Design one side wall of a robot's upper arm. A partner wall stands 56 mm away, middle to middle. Datum: the elbow pivot; y to the rear, z up the arm, mm.

- Top block: M4 threads at (±22, 215), 3 mm dowels at (±16.5, 215), standing 4 mm out of its face. A wider ring begins at z = 219.
- Elbow: flanged bushes, 10 mm outside at (0, 0) and 8 mm at (-16.1, 13.5).
- Motor block: M4 at (0, 112). Spacer: M4 at (31, 97).
- Front web: M2.5 at y = -23.5, z = 194, 108, 57.
- Cable clip inside: M3 at (-3, 37).
- The forearm's wall swings in the same plane; with the arm straight it begins at z = -41.

Twisting the arm loads the elbow pivot with up to 262 N fore and aft, against the partner's; bending it, with 1 kN along the arm. Every gram counts. 40 a year.

Twist is the hard case. The two walls are pushed opposite ways at the elbow, 215 mm below the block, so each bends on its block with 262 x 0.215 = 56 N m. Two screws in clearance holes would slip, so the dowels take it: 33 mm apart, 1.7 kN each, which on 3 x 4 mm is 142 MPa in the hole. 6061 bears that at 4 mm thickness, and the dowels end flush. Their holes are reamed together with the block.

The plate is laser-cut, 250 mm long and up to 64 wide. Its top ends half a millimetre under the ring. The lower end is rounded and stops at z = -32, 9 mm from the forearm's wall.

To save weight I mill pockets 2.5 mm deep into the inner face, which leaves a 1.5 mm skin and full thickness along the edges and round every hole. The upper pocket alone saves about 23 g. A narrow slot runs through its floor. The plate is anodised black.

The model, in CadQuery:

```python
"""Arm side plate. The elbow pivot lies at z = -298 here, so add 298 to get the brief's heights. x = 0 is the middle of the thickness, and the inner face looks to -x."""

import math
import cadquery as cq

CLEAR = {2: 2.4, 2.5: 2.9, 3: 3.4, 4: 4.5, 5: 5.5, 6: 6.6, 8: 9}  # ISO 273
LEAD_IN = 0.3
PIVOT_OUTSIDE = {6: 8, 8: 10}  # ISO 3547 flanged bushes
PIN_FREE = 3.02
LARGE_BLOCK = 9
LARGE_BOLT = 4
GEAR_H = 19
GEAR_BLOCK = 8
GEAR_NOSE = 5
POCKET, POCKET_R = 2.5, 4.2  # in the 4 mm plates of rib boxes and upper arms
HEAD_FOOT = -51
ARM_T = 4
TWIST_FLANGE = (64, 4)
TWIST_Z = HEAD_FOOT - TWIST_FLANGE[1] - GEAR_H - GEAR_NOSE
ARM_L = 298
ARM_FRONT = -26
ARM_BACK = 38
MOTOR_POCKET = [(-18, -93), (23, -93), (31, -176), (-18, -176)]  # on the inner faces of both arm plates
ARM_POCKETS = [MOTOR_POCKET, [(-18, -196), (24, -196), (24, -209), (33, -209), (33, -312), (13, -322), (11, -285), (11, -253), (-18, -253)]]
WEB_SCREWS, ARM_SPACER, BLOCK_SCREWS = (-104, -190, -241), (31, -201), (-22, 22)
BLOCK_PINS = (-16.5, 16.5)
ELBOW_MOTOR = (0, -181.5)
ELBOW_CLIP = (-3, -261)
CRANK = 21
CRANK_ANGLE = 130


def polar(radius, angle):
    return radius * math.cos(math.radians(angle)), radius * math.sin(math.radians(angle))


def outline(x, corners):
    """A closed outline at that x, through corners (y, z, radius)."""
    wire = cq.Workplane("YZ", origin=(x, 0, 0))
    for i, (a, b, radius) in enumerate(corners):
        p = cq.Vector(a, b)
        before, after = corners[i - 1], corners[(i + 1) % len(corners)]
        u, v = ((cq.Vector(*q[:2]) - p).normalized() for q in (before, after))
        half = u.getAngle(v) / 2
        run = radius / math.tan(half)
        start, end = p + u * run, p + v * run
        middle = p + (u + v).normalized() * (radius / math.sin(half) - radius)
        wire = wire.lineTo(start.x, start.y) if i else wire.moveTo(start.x, start.y)
        wire = wire.threePointArc(middle, end)
    return wire.close()


def window(x, a, b, radius):
    return outline(x, [(a[0], b[0], radius), (a[1], b[0], radius), (a[1], b[1], radius), (a[0], b[1], radius)])


CRANK_A = (-polar(CRANK, CRANK_ANGLE)[1], -polar(CRANK, CRANK_ANGLE)[0])

top, block_z = TWIST_Z - 0.5, TWIST_Z - GEAR_BLOCK / 2

part = (
    outline(ARM_T / 2, [(ARM_FRONT, top, 2), (26, top, 2), (30, -110, 10), (ARM_BACK, -195, 60), (ARM_BACK, -ARM_L - 32, 30), (ARM_FRONT, -ARM_L - 32, 30)])
    .extrude(-ARM_T)
    .cut(window(ARM_T / 2, (12, 19), (-153, -116), 3).extrude(-ARM_T))
)

# Seats through the plate, with a lead-in on both faces
part = (
    part.pushPoints([(0, -ARM_L)]).hole(PIVOT_OUTSIDE[8])
    .pushPoints([(CRANK_A[0], CRANK_A[1] - ARM_L)]).hole(PIVOT_OUTSIDE[6])
    .edges("%CIRCLE").filter(lambda e: e.IsClosed()).chamfer(LEAD_IN)
)

part = (
    part.pushPoints([(y, block_z) for y in BLOCK_SCREWS]).hole(CLEAR[4])
    .pushPoints([(y, block_z) for y in BLOCK_PINS]).hole(PIN_FREE)
    .pushPoints([ARM_SPACER]).hole(CLEAR[4])
    .pushPoints([(ARM_FRONT + ARM_T / 2 + 0.5, z) for z in WEB_SCREWS]).hole(CLEAR[2.5])
    .pushPoints([(ELBOW_MOTOR[0], ELBOW_MOTOR[1] - LARGE_BLOCK / 2)]).hole(CLEAR[LARGE_BOLT])
    .pushPoints([ELBOW_CLIP]).hole(3)
)

for corners in ARM_POCKETS:
    part = part.cut(outline(-ARM_T / 2, [(*corner, POCKET_R) for corner in corners]).extrude(POCKET))

result = part
```
